Design the joint between a drone's leg and its frame.

- **Above:** a flat aluminium face with two M6 threads, 25 mm either side of the point where the leg's axis meets it.
- **Below:** a leg tube, 25 mm outside and 1.5 mm thick, leaning 15° from square to that face. The screws' line is square to the lean. The tube ends 10 mm short of the face, measured along its axis.
- **Load:** up to 700 N upward on one leg in a bad landing. The tube must not turn or drop out in flight.
- **Service:** a bent leg is replaced with hand tools.
- **Environment:** outdoors, fertiliser, daily washing.
- **Making:** our own metal or plastics shop; moulded walls can be up to about 4.5 mm.
- **Volume:** 2,000 a year, all four corners alike.

One moulding in glass-filled nylon can combine the slanted flange and the sleeve, which would take a lot of milling in metal.

The sleeve is 92 mm long. Its cored bore tapers so that it leaves the mould, and is then drilled to 25 mm, stopping 10 mm short of the face. The drill's point leaves a sloping step to the narrower bore above, about 23 mm, which stops the tube's end. Once the end has bedded in, the step takes 700 × cos 15° / 75 mm² = 9 MPa.

A slit up the lower 44 mm lets one M4 screw through the gusset close the sleeve on the tube, so a bent leg comes out again. The gusset is hollowed higher up to avoid a thick lump.

The flange is 4 mm thick. Two ribs, 3 mm thick at the flange, brace each of its screw ears. The 9 mm ear holes take steel limiters, so the M6 screws tighten on metal and the nylon's creep does not loosen them.

The part in CadQuery (millimetres):

```python
"""Leg socket. A slit sleeve on a slanted flange, with a rib on each side of both ears; the gusset carries the clamping screw.

The origin is where the leg's axis meets the frame's face; z runs up that axis, so the face leans by 15 degrees."""

import math
import cadquery as cq


def cos(angle):
    return math.cos(math.radians(angle))


def sin(angle):
    return math.sin(math.radians(angle))


def tan(angle):
    return math.tan(math.radians(angle))


LEG_D = 25
LOOP_LEAN = 8
LEG_RAKE = 12.7
LEG_SHORT = 10
SLEEVE_L, SLEEVE_D, SLEEVE_FLANGE, SLEEVE_SCREW_Y, SLEEVE_PINCH = 92, 32, 4, 25, (-22, -72)
EAR_RIBS = (7.5, -13)
EAR_RIB_T = 3
EAR_RIB_H = 30
LIMITER_D = 9
SLEEVE_TILT = math.degrees(math.acos(cos(LOOP_LEAN) * cos(LEG_RAKE)))


def rod(z, d, length, end_d):
    """A cone up the leg's axis."""
    return cq.Workplane(obj=cq.Solid.makeCone(d / 2, end_d / 2, length, cq.Vector(0, 0, z), cq.Vector(0, 0, 1)))


def block(z0, end0, z1, end1):
    """A block between two level oblongs, each given as (x0, x1, half its width)."""
    (a0, a1, a_half), (b0, b1, b_half) = end0, end1
    return (
        cq.Workplane("XY", origin=(0, 0, z0))
        .moveTo((a0 + a1) / 2, 0)
        .rect(a1 - a0, 2 * a_half)
        .workplane(offset=z1 - z0)
        .moveTo((b0 + b1) / 2, 0)
        .rect(b1 - b0, 2 * b_half)
        .loft(ruled=True, combine=False)
    )


def tub(x0, x1, half, z0, z1, draft=1):
    """A block that narrows by its draft from z0 to z1."""
    less = abs(z1 - z0) * tan(draft)
    return block(z0, (x0, x1, half), z1, (x0 + less, x1 - less, half - less))


def sleeve_room():
    """The cored bore and the clamping slit."""
    return [rod(-SLEEVE_L, LEG_D - 0.2, SLEEVE_L + 10, LEG_D - 2.4), tub(-40, 0, 1.4, -SLEEVE_L, -48, 0.6)]


def gusset_pocket():
    return tub(-31, -14.6, 2.2, 14, -44, 0.8)


drilled = True

# The frame's face, with its normal down into the socket
face = cq.Plane(
    origin=(0, 0, 0),
    xDir=(cos(SLEEVE_TILT), 0, -sin(SLEEVE_TILT)),
    normal=(-sin(SLEEVE_TILT), 0, -cos(SLEEVE_TILT)),
)

# Sleeve, gusset and ear ribs, cut off at the face
socket = rod(-SLEEVE_L, SLEEVE_D - 2, SLEEVE_L + 10, SLEEVE_D + 0.1)
socket = socket.union(
    block(12, (-36, -13, 5.2 + 12 * tan(0.5)), -SLEEVE_L, (-28, -13, 5.2 - SLEEVE_L * tan(0.5)))
)
for x in EAR_RIBS:
    top = -x * tan(SLEEVE_TILT) - 2
    foot_t = EAR_RIB_T - 0.7
    socket = socket.union(
        block(
            top, (x - EAR_RIB_T / 2, x + EAR_RIB_T / 2, SLEEVE_SCREW_Y + 5),
            top - EAR_RIB_H, (x - foot_t / 2, x + foot_t / 2, 5),
        )
    )
socket = socket.cut(cq.Workplane(face).rect(200, 200).extrude(-100))

# Flange
half = [(18, 10), (11.5, SLEEVE_SCREW_Y + 9), (-17.5, SLEEVE_SCREW_Y + 9), (-37.5, 6)]
corners = half + [(x, -y) for x, y in reversed(half)]
outline = (
    cq.Sketch()
    .polygon([*corners, corners[0]])
    .vertices(">X")
    .fillet(8)
    .reset()
    .vertices(">Y or <Y")
    .fillet(5)
    .reset()
    .vertices("<X")
    .fillet(2)
    .reset()
)
socket = socket.union(cq.Workplane(face).placeSketch(outline).extrude(SLEEVE_FLANGE, taper=SLEEVE_TILT + 1))

for room in [*sleeve_room(), gusset_pocket()]:
    socket = socket.cut(room)

if drilled:
    # Leg bore, with the drill's point
    socket = socket.cut(
        cq.Workplane("XY", origin=(0, 0, -SLEEVE_L - 1)).circle(LEG_D / 2).extrude(SLEEVE_L - LEG_SHORT + 1)
    )
    socket = socket.cut(rod(-LEG_SHORT, LEG_D, 6, LEG_D - 12 * tan(59)))
    # Clamping screw
    socket = socket.cut(
        cq.Workplane("XZ", origin=(SLEEVE_PINCH[0], 7, SLEEVE_PINCH[1])).circle(4.5 / 2).extrude(13)
    )
    # Flange screws' limiters
    socket = socket.cut(
        cq.Workplane(face)
        .workplane(offset=-1)
        .pushPoints([(0, SLEEVE_SCREW_Y), (0, -SLEEVE_SCREW_Y)])
        .circle(LIMITER_D / 2)
        .extrude(SLEEVE_FLANGE + 2)
    )

result = socket
```
